- Needed: 400 a year, to seal the flat cover under a robot's base.
- Datum: the robot's vertical axis, with x forward. The cover is 2 mm aluminium: a disc of radius 93 that runs into a tail 127 wide, back to x = −155, with 8 mm corners.
- The opening has the same form: radius 83, tail 108 wide, back to x = −142, but with 5 mm corners. In both, fillets of 8 mm radius join disc and tail.
- Eleven M4 screws: six on a radius of 88 at ±24°, ±72° and ±120°, and five at (−98, ±58.5), (−147.5, ±57) and (−147.5, 0).
- A steel distance ring, 6 mm outside and 1 mm high, stands round each screw.
- It faces the floor, where dust and spilt coolant collect. No pressure, 5 to 40 °C.

The cover is thin and large, so the seal must not push it out between its screws. Closed-cell foam 1.5 mm thick, squeezed to the 1 mm that the distance rings allow, presses lightly and closes the gap all round.

I take the outer edge from the cover and the inner edge from the opening. The band is 10 mm wide round the disc, 9.5 along the tail and 13 across its end.

Each screw needs a 6 mm hole for its distance ring. On the disc that leaves 2 mm of foam on either side, and at the tail's front screws only 1.5 on the inside. A land of 5.5 mm radius round every hole brings the inside to 2.5 mm. It may stand up to 1 mm into the opening, but is cut off at the outer edge, so that nothing shows past the cover.

The piece is laser-cut flat, in one closed ring without joints that could leak.

The model, in build123d:

```python
"""Bottom gasket."""

import math
from build123d import *

GASKET = 1
FOAM = 1.5
DISTANCE_RING = {3: (3.2, 5), 4: (4.3, 6)}  # bore and outside
METRIC = {2.5: (0.45, 2.05, 2.9, 4.5, 2), 3: (0.5, 2.5, 3.4, 5.5, 2.5), 4: (0.7, 3.3, 4.5, 7, 3), 5: (0.8, 4.2, 5.5, 8.5, 4),
          6: (1, 5, 6.6, 10, 5), 8: (1.25, 6.8, 9, 13, 6)}
PITCH, TAP_DRILL, CLEARANCE, HEAD, KEY = ({d: row[k] for d, row in METRIC.items()} for k in range(5))


def polar(r, angle, centre=(0, 0)):
    return centre[0] + r * math.cos(math.radians(angle)), centre[1] + r * math.sin(math.radians(angle))


def both_ways(points):
    """Points, and their mirror images in the first axis."""
    return [*points, *((a, -b) for a, b in points if b)]


BOTTOM_R, BOTTOM_HALF, BOTTOM_BACK = 83, 54, -142  # the opening underneath
BOTTOM_SCREWS = both_ways([(-147.5, 0), (-147.5, 57), (-98, 58.5), polar(88, 120), polar(88, 72), polar(88, 24)])


def outline(circles):
    """The face inside circles (a, b, r) and their common tangents, anticlockwise. A negative r is hollow, 0 a sharp corner."""
    if len(circles) == 1:
        return Face(Wire.make_circle(circles[0][2], Plane((*circles[0][:2], 0))))
    pairs, headings, edges = list(zip(circles, circles[1:] + circles[:1])), [], []
    for (a0, b0, r0), (a1, b1, r1) in pairs:
        lean = (r0 - r1) / math.hypot(a1 - a0, b1 - b0)
        headings.append(math.atan2(b1 - b0, a1 - a0) + math.asin(math.copysign(1, lean) if abs(lean) > 1 - 1e-9 else lean))
    on = lambda c, t: Vector(c[0] + c[2] * math.sin(t), c[1] - c[2] * math.cos(t))
    for k, (this, following) in enumerate(pairs):
        t0, t1 = headings[k - 1], headings[k]
        if this[2]:
            turn = (t1 - t0) % math.tau if this[2] > 0 else -((t0 - t1) % math.tau)
            edges.append(Edge.make_three_point_arc(on(this, t0), on(this, t0 + turn / 2), on(this, t1)))
        if (on(this, t1) - on(following, t1)).length > 1e-4:
            edges.append(Edge.make_line(on(this, t1), on(following, t1)))
    return Face(Wire(edges))


def keyhole(r, half, back, corner=5, blend=8):
    """A disc of radius r round the origin, which runs into a tail that is 2 * half wide and ends at x = back."""
    x = -math.sqrt((r + blend) ** 2 - (half + blend) ** 2)
    return [(back + corner, corner - half, corner), (x, -half - blend, -blend), (0, 0, r), (x, half + blend, -blend), (back + corner, half - corner, corner)]


BOTTOM_RIM = keyhole(93, 63.5, -155, 8)
outer = BOTTOM_RIM
inner = keyhole(BOTTOM_R, BOTTOM_HALF, BOTTOM_BACK)
screws = BOTTOM_SCREWS
d = 4
land = 5.5
foam = True

with BuildPart() as ring:
    with BuildSketch():
        add(outline(outer))
        add(outline(inner), mode=Mode.SUBTRACT)
        with Locations(*screws):
            Circle(land)
        add(outline(outer), mode=Mode.INTERSECT)
        with Locations(*screws):
            Circle((DISTANCE_RING[d][1] if foam else CLEARANCE[d]) / 2, mode=Mode.SUBTRACT)
    extrude(amount=FOAM if foam else GASKET)

result = ring.part
```
